An underwater vehicle carries removable ballast under its flat plastic deck, and a crew takes pieces off when a tool goes on; each of these must weigh about 0.9 kg in sea water. From the piece's centre on the deck's underside, two M5 threaded inserts sit 45 mm to port and starboard, neighbouring parts allow 31 mm fore and aft, openings in the deck that must stay clear begin 86 mm to either side, and the ground on which the vehicle stands is 17 mm below. Make 300 a year.

The weight in water sets the volume. Stainless steel gains about 8.0 − 1.0 = 7.0 g for each cm³, so 0.9 kg needs about 130 cm³. A bar of 60 × 150 × 15 mm, less its holes, has 134 cm³ and gives 0.93 kg.

It fits between the neighbours and stops 11 mm short of the deck's openings. The 15 mm thickness leaves 2 mm to flat ground, which is little on a stony bottom, but a thinner piece would have to grow sideways toward the openings.

Grade 316 needs no paint that the ground would scrape off. Round-edged flat bar is sold in this form, so the piece is only sawn, drilled, countersunk and chamfered at its ends. The 1.5 mm radius of the long edges is kind to hands and cables. Sawing alone would leave sharp edges at the ends, which can cut the crew's hands, so all edges round both ends have a 1 mm chamfer. Countersunk heads lie flush, because a raised head would touch the ground first.

CAD program (build123d, mm):

```python
"""Keel weight; z = 0 on the deck's underside, z down toward the ground, y across the vehicle."""

from build123d import *

CLEAR = {2.2: 2.4, 2.5: 2.9, 3: 3.4, 4: 4.5, 5: 5.5, 6: 6.6}
SUNK_HEAD = {3: (6.72, 2), 5: (11.2, 3)}  # ISO 10642: across, key
BALLAST_R = 1.5
BALLAST_BEVEL = 1  # round the sawn ends
BALLAST_PITCH = 90
BLOCK_PITCH = 22
KEEL = (60, 150, 15)
TRIM_PITCH = 112
LOW = (Align.CENTER, Align.CENTER, Align.MIN)
SIDES = (1, -1)
BLOCK_HOLES, WEIGHT_HOLES, TRIM_HOLES = [[(0, side * pitch / 2) for side in SIDES] for pitch in (BLOCK_PITCH, BALLAST_PITCH, TRIM_PITCH)]
size = KEEL
holes = WEIGHT_HOLES

with BuildPart() as block:
    Box(*size, align=LOW)
    fillet(block.edges().filter_by(Axis.Y), BALLAST_R)
    chamfer([e for e in block.edges() if abs(e.center().Y) > size[1] / 2 - 0.01], BALLAST_BEVEL)
    with Locations(*[(x, y, size[2]) for x, y in holes]):
        CounterSinkHole(CLEAR[5] / 2, SUNK_HEAD[5][0] / 2, counter_sink_angle=90)

result = block.part
```
